Between a centrifuge's rotor and its deck lie the motor opening and three soft mounts. They need a cover that also sheds spilt sample. Heights are above the deck, radii from the rotor axis, in mm.

- Cover the mounts: washers to radius 26.5 at height 10.5, screw heads to radius 24.3 at height 12.9.
- Stay under the spinning tubes, whose underside runs from radius 24, height 22.7 to radius 40, height 5.0. Leave 3 clear.
- Let the rotor's sleeve through, 14.8 across, swaying by up to 2. A disc of 17 is already on the shaft when the cover goes on from above.
- Fixing: three sockets, 5.6 across, at radius 30.5, one toward the rear, with screws of 2.2 from below. Their rims, 8 across, stand 2 high on the deck, and their floors are level with it.
- Liquid runs outward, away from the shaft.
- Wiped with 70% ethanol; 20,000 a year.

The tubes above slope at nearly 45°, so the cover is a cone that follows them: 79 mm across at the deck, 49 mm at the top and 16 mm high. It stays just over 3 mm below the tubes. With a 2 mm roof there are 14 mm inside, which clears the 12.9 mm screw heads.

The hole is 21 mm. The 17 mm disc passes it during assembly, and the 14.8 mm sleeve has 3.1 mm all round for its 2 mm of sway. A collar 1.5 mm high round the hole turns liquid back, and the sloping side carries it out beyond the mounts.

Three bosses run down from the cone to the deck and stand in the sockets, so they locate the cover as well as hold it. Screws come from below and leave the outside smooth for wiping.

All this opens in one direction, so the part is a straight-pull ABS moulding, gated at the rim.

The model, in OpenSCAD:

```openscad
// Cowl.

$fn = 180;

WALL = 2;
SMALL_PILOT = 1.7;
SMALL_BOSS = 5;
COWL_D = 79;
COWL_TOP_D = 49;
COWL_H = 16;
COWL_HOLE = 21;
COWL_COLLAR = 1.5;
COWL_SCREW_R = 30.5;
eps = 0.01;

function ring(radius, count, start) =
    [for (k = [0:count - 1]) let (a = start + k * 360 / count) radius * [cos(a), sin(a)]];

// Round posts or cored holes, d across at z0, that narrow toward z1.
module post(spots, d, z0, z1, draft = 0.75) {
    h = abs(z1 - z0);
    r0 = d / 2;
    r1 = d / 2 - h * tan(draft);
    for (p = spots)
        translate([p[0], p[1], min(z0, z1)])
            cylinder(h = h, r1 = z1 > z0 ? r0 : r1, r2 = z1 > z0 ? r1 : r0);
}

COWL_SCREWS = ring(COWL_SCREW_R, 3, 90);

// The turned form, with its top edge rounded to the radius round.
module cowl_form(inset, round) {
    r = COWL_D / 2 - 1.35 * inset;
    top = COWL_TOP_D / 2 - 0.45 * inset;
    rim = 1 - 0.1 * inset;
    z = COWL_H - inset;
    lean = atan2(z - rim, r - 0.05 - top);
    centre = [top - round * tan(lean / 2), z - round];
    steps = 16;
    rotate_extrude()
        polygon(concat(
            [[0, -inset], [r, -inset], [r - 0.05, rim]],
            [for (i = [0:steps])
                let (a = 90 - lean + lean * i / steps)
                centre + round * [cos(a), sin(a)]],
            [[0, z]]
        ));
}

difference() {
    union() {
        cowl_form(0, 3);
        post([[0, 0]], COWL_HOLE + 3.4, COWL_H - eps, COWL_H + COWL_COLLAR, 5);
    }
    // hollow, less the screw bosses
    difference() {
        cowl_form(WALL, 2);
        post(COWL_SCREWS, SMALL_BOSS + 0.2, COWL_H, -WALL - eps);
    }
    post([[0, 0]], COWL_HOLE, COWL_H - WALL - eps, COWL_H + COWL_COLLAR + eps, 1);
    post(COWL_SCREWS, SMALL_PILOT, -eps, 6.5, 0);
}
```
